The rear of each wrist joint on our loading arm needs a removable lid over its drive board. The joint's shell ends in a flat rim, 92 mm outside and 71 inside; take that face as datum. The rim has three through-tapped M3 holes, 7 deep, on a 78 circle, 120° apart.

Leads leave the board's plugs 1.6 mm outside the rim's face, within a 68 circle. Keep at least 5 mm free beyond that line. The lid carries no working load, but it gets knocked and people brush past it.

Coolant mist must stay out to IP54, and service staff must be able to open and close the lid repeatedly. Each arm has three such joints, so plan for 450 a year.

A round lid with a sealing face is lathe work, and 450 a year is too few for a die-casting tool. I turn it from 6061 and match the shell's 92 mm.

It is 10 mm high and hollowed 7.8 deep, which leaves 6.2 mm beyond the leads' line. The skin is 2.2 mm, or 1.6 under a shallow 50 mm dish in the outer face.

An O-ring of 1.5 mm cord lies in a groove 1.2 deep on an 85.5 circle, so it is squeezed by 0.3. The three M3 screws sit inside that ring. Water could therefore follow their threads, and each needs a seal under its countersunk head. M3 x 16 screws reach 6 mm into the rim.

The outer edge is rounded to 3.5 mm. The flat face then ends at radius 42.5, just outside the screw heads at 42.4.

The part in CadQuery (millimetres):

```python
"""Cap 17."""

import math
import cadquery as cq

# housing
barrel = 92
cap_h, cap_edge, cap_ring = 10, 3.5, 50
rim = 71
cap_pcd, cap_seal, cap_skin = 78, 85.5, 2.2

POSTS = (60, 180, 300)
CAP_GROOVE = 2
CAP_GROOVE_DEEP = 1.2
CAP_RING_DEEP = 0.6  # shallow dish in the cap's face
CLEAR = {3: 3.4}
SUNK_HEAD = 2.24  # ISO 10642, times the thread


def polar(radius, angle):
    return radius * math.cos(math.radians(angle)), radius * math.sin(math.radians(angle))


def cap_profile():
    """Stands on its rim."""
    under, dish = cap_h - cap_skin, cap_h - CAP_RING_DEEP
    return (
        cq.Workplane("XZ")
        .moveTo(rim / 2 + 0.5, 0)
        .lineTo(barrel / 2 - 0.5, 0)
        .lineTo(barrel / 2, 0.5)
        .lineTo(barrel / 2, cap_h - cap_edge)
        .tangentArcPoint((barrel / 2 - cap_edge, cap_h), relative=False)
        .lineTo(cap_ring / 2, cap_h)
        .lineTo(cap_ring / 2, dish)
        .lineTo(0, dish)
        .lineTo(0, under)
        .lineTo(rim / 2, under)
        .lineTo(rim / 2, 0.5)
        .close()
    )


lid = cap_profile().revolve(360, (0, 0), (0, 1))

# groove of the O-ring
groove = (
    cq.Workplane("XY")
    .circle((cap_seal + CAP_GROOVE) / 2)
    .circle((cap_seal - CAP_GROOVE) / 2)
    .extrude(CAP_GROOVE_DEEP)
)
lid = lid.cut(groove)

lid = (
    lid.faces(">Z")
    .workplane(origin=(0, 0, cap_h))
    .pushPoints([polar(cap_pcd / 2, a) for a in POSTS])
    .cskHole(CLEAR[3], SUNK_HEAD * 3, 90)
)

result = lid
```
